A low frame on the floor surrounds the space under a museum lift platform, and this piece closes its front and keeps its two side legs square. The legs, 80 mm square in section, butt against its rear face with their axes 650 mm each side of the centre line and 45 mm above the floor; it rests on a 5 mm sole, carries two bellows tabs 40 mm wide and 5 mm thick at 250 mm each side of centre with undersides 15 mm above the floor, and must stay below a rubber safety edge that comes down to 90 mm. The legs take the platform's weight to the floor themselves, so shoes and trolleys are the only load here, indoors, and one piece is needed a year.

The piece has to meet two 80 mm legs over their whole end faces and stay under 90 mm. An 80 × 80 × 2 tube in S235 covers them and keeps the height, but its 4 mm corner radius falls away from the legs' 2 mm top and bottom walls, by 0.5 mm at their inside and 4 mm at their outside. The weld has to fill these gaps, and is ground flush underneath for the soles. On the 5 mm sole its top comes to 85 mm, level with the legs and 5 mm below the safety edge.

It is sawn square to 1,380 mm, which brings its ends flush with the legs' outer faces, so no corner sticks out at ankle height. Both ends stay open for plugs.

A flat bar laid under the legs would tie them too, but would leave their open ends showing and give the weld only part of each section. The closed tube resists twist when one leg is knocked, and weighs about 6.7 kg. The bellows tabs meet its flat rear wall, clear of the corner radius. It needs no holes, and is painted after welding.

CAD program (CadQuery, mm):

```python
"""Plinth front. Drawn along z from one end, with x to the rear and y up: the centre line is at z = 690, and the floor at y = -45."""

import cadquery as cq


def box(w, h, wall):
    """A stock hollow section."""
    return {"type": "box", "w": w, "h": h, "wall": wall, "r": 2 * wall}


WIDTH = 1400
BASE_TUBE = box(100, 50, 2.5)
BASE_X = (WIDTH - BASE_TUBE["w"]) / 2
PLINTH_TUBE = box(80, 80, 2)
PLINTH_WIDTH = 2 * BASE_X + PLINTH_TUBE["w"]


def sawn(stock, length):
    """A length of stock along z."""
    w, h, wall, r = stock["w"], stock["h"], stock["wall"], stock["r"]
    bore = (
        cq.Workplane("XY")
        .rect(w - 2 * wall, h - 2 * wall)
        .extrude(length)
        .edges("|Z")
        .fillet(r - wall)
    )
    return cq.Workplane("XY").rect(w, h).extrude(length).edges("|Z").fillet(r).cut(bore)


result = sawn(PLINTH_TUBE, PLINTH_WIDTH)
```
